A seated player hooks a strap to the lute's body so that it does not slide off the lap. We need the fixed point it hooks on to, 100 a year.

Your datum is the point where the part's axis meets the body. The surface there is varnished rosewood, curved outward with radii of 110 and 345 mm, and the wall is 21 mm thick. It has a pilot hole for a 3 mm wood screw, 16 mm deep and square to the surface.

The strap's end is leather, about 3 mm thick, with a slit that stretches over anything up to 15 mm across. Allow for the instrument's full weight, 22 N, pulling sideways. Sweat and handling are constant, and the part must not scratch clothes. Keep it within 15 mm of the surface.

The strap needs a waist to sit in and a head that it cannot slip over by itself. I turn both from brass bar, which stands up to sweat, then tumble and polish the piece so that no burr catches on cloth.

The head is 13 mm across, a push fit through the slit. Below it the profile narrows to a waist of about 6 mm with a 2 mm cove, so the leather bears on a curve. The foot is 8 mm wide; over that width the body's curve falls away by only 4²/(2 × 110) = 0.07 mm, so a flat foot will do.

The button is 10 mm tall. A 3 × 25 mm countersunk screw through its middle enters the wood by 15 mm, inside the 16 mm pilot hole, and its head sits in a 90° countersink. The clearance hole is 3.5 mm, which leaves more than 1 mm of brass round it at the waist.

The part in FreeCAD (millimetres):

```python
"""Strap button."""

import FreeCAD as App
import Part
from FreeCAD import Vector

BUTTON_D = 13
BUTTON_WAIST = 5.6
BUTTON_FOOT = 8
BUTTON_H = 10
BUTTON_COVE = 2
BUTTON_SCREW = (3, 25)
CLEAR = 0.5

BUTTON_PROFILE = [(0, 0), (BUTTON_FOOT / 2, 0), (BUTTON_FOOT / 2, 0.8), (BUTTON_WAIST / 2, 3),
                  (BUTTON_D / 2, BUTTON_H - 0.8), (BUTTON_D / 2, BUTTON_H), (0, BUTTON_H)]

points = [Vector(x, 0, z) for x, z in BUTTON_PROFILE]
profile = Part.Face(Part.makePolygon(points + points[:1]))
button = profile.revolve(Vector(0, 0, 0), Vector(0, 0, 1), 360)

waist = [e for e in button.Edges
         if isinstance(e.Curve, Part.Circle) and abs(e.Curve.Radius - BUTTON_WAIST / 2) < 1e-6]  # the waist
button = button.makeFillet(BUTTON_COVE, waist)

head_r = BUTTON_SCREW[0]
hole = Part.makeCylinder((BUTTON_SCREW[0] + CLEAR) / 2, BUTTON_H + 2, Vector(0, 0, -1))
countersink = Part.makeCone(0, head_r, head_r, Vector(0, 0, BUTTON_H - head_r))

result = button.cut(hole).cut(countersink)
Part.show(result)
```
